Please design the plate that closes the back of a welding robot's base and carries its electrical connections. Datum: the middle of the base's rear window, which is 176 wide and 88 high. Round it lies a flat face of 220 by 130 with six M5 threads, at 0 and ±96 across and ±52 up.

The plate carries two heavy sockets, each with a flange of 43 by 93, a body of 33 by 64 that passes through, and M4 screws on 32 by 83. Beside them a battery board of 62 by 84 must come out rearwards on its own hatch, 76 by 112, held by M4 screws on 56 by 100. An earth terminal of 8 mm diameter needs an M4 thread inside. Fitters pull hard on the plugs. Dusty workshop; 300 a year.

The sockets and the hatch are held by M4 screws whose far side is out of reach once the plate is fitted. So the plate itself takes the threads: 5 mm of S235 gives seven turns of M4 and stays flat when a plug is pulled. The outline and openings are laser cut, the thirteen M4 holes drilled and tapped in a jig, and the plate painted. For painting, the threads are plugged and a spot of 12 mm round the earth thread is masked on the inside, since the earth terminal must sit on bare steel.

It measures 214 by 120, inside the flat face. The sockets stand at −62 and −10, which leaves 9 mm between their flanges, and their openings of 35 by 66 give the bodies 1 mm all round. The board's opening, 66 by 88 at +52, clears the board by 2 mm on each side and stays within the base's window. The hatch covers it and ends 2.5 mm from the nearer socket. The earth thread sits in the 17 mm strip between the two socket openings.

The part in FreeCAD (millimetres):

```python
"""Connector plate. x runs across and y up; the middle of the base's window is at (0, 75). z = 0 lies on the base, and the outside is at z = -5."""

import FreeCAD as App
import Part
from FreeCAD import Vector

CLEAR = {3: 3.4, 4: 4.5, 5: 5.5, 6: 6.6, 8: 9, 10: 11, 16: 18}


def corners(w, h, centre=(0, 0)):
    return [(centre[0] + i * w / 2, centre[1] + j * h / 2) for i, j in ((-1, -1), (1, -1), (1, 1), (-1, 1))]


BOX_MID = 75
PLATE_T, PLATE_W, PLATE_H = 5, 214, 120
PLATE_TAPS = [(y, BOX_MID + z) for y in (-96, 0, 96) for z in (-52, 52)]
SOCKET_Y = (-62, -10)
SOCKET_CUT = (35, 66)
SOCKET_PITCH = (32, 83)
BOARD_Y = 52
BOARD = (62, 84)
HATCH_SPOTS = corners(56, 100, (BOARD_Y, BOX_MID))
EARTH = (sum(SOCKET_Y) / 2, BOX_MID - 12)
PLATE_HOLES = [*(s for y in SOCKET_Y for s in corners(*SOCKET_PITCH, (y, BOX_MID))), EARTH, *HATCH_SPOTS]


def rounded(w, h, r, x):
    """A block as thick as the plate, with corners r and its middle at (x, BOX_MID)."""
    block = Part.makeBox(w, h, PLATE_T, Vector(x - w / 2, BOX_MID - h / 2, -PLATE_T))
    return block.makeFillet(r, [e for e in block.Edges if e.BoundBox.ZLength > PLATE_T / 2])


def hole(spot, d):
    """A round hole through the plate."""
    return Part.makeCylinder(d / 2, PLATE_T + 2, Vector(*spot, -PLATE_T - 1))


plate = rounded(PLATE_W, PLATE_H, 6, 0)
cuts = [rounded(*SOCKET_CUT, 2, y) for y in SOCKET_Y]
cuts.append(rounded(BOARD[0] + 4, BOARD[1] + 4, 3, BOARD_Y))
cuts += [hole(spot, CLEAR[5]) for spot in PLATE_TAPS]
cuts += [hole(spot, 4) for spot in PLATE_HOLES]  # tapped M4

result = plate.cut(cuts)
Part.show(result)
```
